The table's return air may flow only as its lock seats. Your part is the moving member of that valve, upright in the aluminium housing and fitted from below.

Heights above the bed:
- Supply chamber, up to 8 bar, below a 5 mm throat with a 45 degree seat at 8.7. The 3 mm outlet leaves the throat at 13.
- Guide bore: 4 mm, from 15.9 to 23, where it opens into the lock's cylinder. Unlocking air there must push the valve open. O-ring for this bore: 2.2 x 1.
- Lock piston: its 45 degree chamfer crosses your axis at 25.1 when seated, and must open the valve by 0.9 mm over its last 0.9 of travel.
- Return spring: 3.6 mm outside, wire 0.4, foot at 1.5, 4.8 long with the lock seated. The floor round it is at 5.5.

Open, it should pass at least as much as the 3 mm outlet. Dry air, 40 cycles a minute, 300 pieces a year.

Supply air and a light spring shut this valve from below, and the lock piston's chamfer opens it. Shut, 8 bar on the throat holds it with 19.6 x 0.8 = 15.7 N, so stresses are low. The chamfer rubs the top at every cycle, so I turn it from 420 stainless, harden it to 48 HRC and grind it. It needs no coating that would alter the fit.

The head is 6.2 mm across with a 45 degree cone to match the seat. At 0.9 mm of lift the gap is 0.64 mm, and π x 4.55 x 0.64 = 9.1 mm², against 7.1 in the outlet. A 2.2 mm neck keeps the throat open beside the outlet.

Above it the stem is 3.95 mm and carries the O-ring, which passes the 5 mm throat untouched on fitting. Unlocking air at 6 bar presses on the stem with 7.5 N. The top has a 0.5 mm bevel at 45 degrees, to meet the chamfer along a line. Below, a 2.6 mm spigot centres the spring.

The model, in CadQuery:

```python
"""Poppet."""

import cadquery as cq

EDGE = 0.5
LOCK_Z = 34
LOCK_BORE = 22
LOCK_CAM = 2
HEAD_D = LOCK_BORE - 0.15
POPPET_BORE = 4
POPPET_LIFT = 0.9
POPPET_SEAL = 18.5
POPPET_FOOT = 6.3
CHAMBER_TOP = 8.5
POPPET_SEAT = 0.2
POPPET_D, POPPET_HEAD, POPPET_NECK, POPPET_STEM = POPPET_BORE - 0.05, 6.2, 2.2, 15
POPPET_THROAT = POPPET_BORE + 1  # the seal passes the cross drilling untouched
POPPET_TOP = LOCK_Z - HEAD_D / 2 + LOCK_CAM - POPPET_D / 2 + EDGE
POPPET_CONE = CHAMBER_TOP + POPPET_SEAT + (POPPET_THROAT - POPPET_NECK) / 2 - POPPET_LIFT
# Section (radius, z) from the foot upward
POPPET_OUT = [
    (0, POPPET_FOOT - 1.5),
    (2.6 / 2 - 0.2, POPPET_FOOT - 1.5),
    (2.6 / 2, POPPET_FOOT - 1.5 + 0.2),
    (2.6 / 2, POPPET_FOOT),
    (POPPET_HEAD / 2, POPPET_FOOT),
    (POPPET_HEAD / 2, POPPET_CONE - (POPPET_HEAD - POPPET_NECK) / 2),
    (POPPET_NECK / 2, POPPET_CONE),
    (POPPET_NECK / 2, POPPET_STEM),
    (POPPET_D / 2, POPPET_STEM),
    (POPPET_D / 2, POPPET_TOP - EDGE),
    (POPPET_D / 2 - EDGE, POPPET_TOP),
    (0, POPPET_TOP),
]
POPPET_GROOVE_D, POPPET_GROOVE_Z, POPPET_GROOVE_WIDTH = POPPET_BORE - 1.7, POPPET_SEAL - 0.65, 1.3

groove = (
    cq.Workplane("XY", origin=(0, 0, POPPET_GROOVE_Z))
    .circle(POPPET_BORE)
    .circle(POPPET_GROOVE_D / 2)
    .extrude(POPPET_GROOVE_WIDTH)
)

result = (
    cq.Workplane("XZ")
    .polyline(POPPET_OUT)
    .close()
    .revolve(360, (0, 0, 0), (0, 1, 0))
    .cut(groove)
)
```
